This slider carries one strut of a wearable arm support along two horizontal 6 mm rails at the hip, and is locked with a key anywhere in 55 mm of travel. Taking the point midway between the rails as datum, with x outward, the rails lie 46.75 mm above and below; a 15.94 mm pivot passes through the datum along x, a bracket 32 mm high bears on the outer face at x = 5, and on the inner side a 180 N spring washer and the pivot's 22.5 mm flange take up 2.8 mm, with the belt's cloth at x = -7.5. The cloth ends 41 mm above and below the datum, and past its edges the hip plate behind it stands at x = -9.5. The strut presses down with 50 N at x = 29, the pivot slips in a stoop, rain and plaster dust get in, and 400 are needed a year.

50 N at 29 mm makes 1.45 N m, which the rails take as only 16 N each sideways across their 93.5 mm spacing, besides 25 N each downward. PA12 is strong enough, and powder printing makes the rail bores, boss and windows in one piece.

The body is 28 mm long. It is 9 mm thick at the pivot and thins toward the rails. The pivot's bore is reamed to 16 mm; the rail bores are 6.5 mm, with 2 mm of wall.

Two skids reach x = -7.2. That is 0.4 mm past the pivot's flange, so the skids meet the cloth first and the turning flange doesn't rub it.

An 8 mm boss on the upper rail bore, leaning 35 degrees toward the belt, takes a heat-set M3 insert for the locking screw. Two 18 × 12 mm windows lighten the web. Shallow seams cross the edges.

CAD program (build123d, mm):

```python
"""Hip carrier. Slides on the rails' legs and carries the bracket on the hip pivot."""

from build123d import *

EDGE = 0.3  # chamfer at the outer mouth of the pivot's bore
RAIL_PITCH = 93.5
RAIL_BORE = 6.5
RAIL_SOCKET = 10.5
RAIL_SIDE = 203.5
CARRIER_LENGTH = 28
CARRIER_FACE = 208.5
CARRIER_BACK, CARRIER_NECK, CARRIER_WINDOW, CARRIER_WINDOW_PITCH = 4, 36, (18, 12), 56
CARRIER_SKID = (7.2, 2.5, 76)  # depth behind the rails, width and height
CARRIER_SEAM, CARRIER_SEAM_PITCH = 0.8, 62
CARRIER_SCREW_LEAN = 35
CARRIER_BOSS = (8, 8.5)
CARRIER_INSERT = 4
BRACKET_HEIGHT = 32
PIVOT_D = 16
BASE = (Align.CENTER, Align.CENTER, Align.MIN)
RAIL_LEVELS = (-RAIL_PITCH / 2, RAIL_PITCH / 2)
CARRIER_SCREW = Pos(0, 0, RAIL_LEVELS[1]) * Rot(0, -CARRIER_SCREW_LEAN, 0)

face, end = CARRIER_FACE - RAIL_SIDE, RAIL_LEVELS[1]
with BuildPart() as carrier:
    with BuildSketch(Plane.XZ):
        edge = [(-CARRIER_BACK, end), (-CARRIER_BACK, -end), (0, -end), (1, -CARRIER_NECK), (face, -BRACKET_HEIGHT / 2), (face, BRACKET_HEIGHT / 2), (1, CARRIER_NECK), (0, end)]
        Polygon(*edge, align=None)
        with Locations(*[(0, z) for z in RAIL_LEVELS]):
            Circle(RAIL_SOCKET / 2)
    extrude(amount=CARRIER_LENGTH / 2, both=True)
    with BuildSketch(Plane.YZ):  # windows
        with GridLocations(0, CARRIER_WINDOW_PITCH, 1, 2):
            SlotOverall(*CARRIER_WINDOW, rotation=90)
    extrude(amount=face, both=True, mode=Mode.SUBTRACT)
    with Locations((-CARRIER_BACK, 0, 0)), GridLocations(0, CARRIER_LENGTH - CARRIER_SKID[1], 1, 2):  # skids toward the belt
        Box(CARRIER_SKID[0] - CARRIER_BACK, *CARRIER_SKID[1:], align=(Align.MAX, Align.CENTER, Align.CENTER))
    with GridLocations(0, CARRIER_LENGTH, 1, 2), Locations(*[(0, 0, way * CARRIER_SEAM_PITCH / 2) for way in (-1, 1)]):  # seams across its edges
        Box(2 * CARRIER_SKID[0], CARRIER_SEAM, CARRIER_SEAM, mode=Mode.SUBTRACT)
    with Locations(Plane.YZ.offset(face)):
        CounterSinkHole(PIVOT_D / 2, PIVOT_D / 2 + EDGE, face + CARRIER_BACK, 90)
    with Locations(CARRIER_SCREW):  # boss for the locking screw and its M3 heat-set insert
        Cylinder(CARRIER_BOSS[0] / 2, CARRIER_BOSS[1], align=BASE)
        with Locations((0, 0, CARRIER_BOSS[1])):
            CounterBoreHole(1.6, 2, CARRIER_INSERT, CARRIER_BOSS[1])
    with Locations(*[Plane.XZ.offset(way * CARRIER_LENGTH / 2) * Pos(0, z) * Rot(90 - 90 * way, 0, 0) for z in RAIL_LEVELS for way in (1, -1)]):
        CounterSinkHole(RAIL_BORE / 2, RAIL_BORE / 2 + 0.3, CARRIER_LENGTH, 90)

result = carrier.part
```
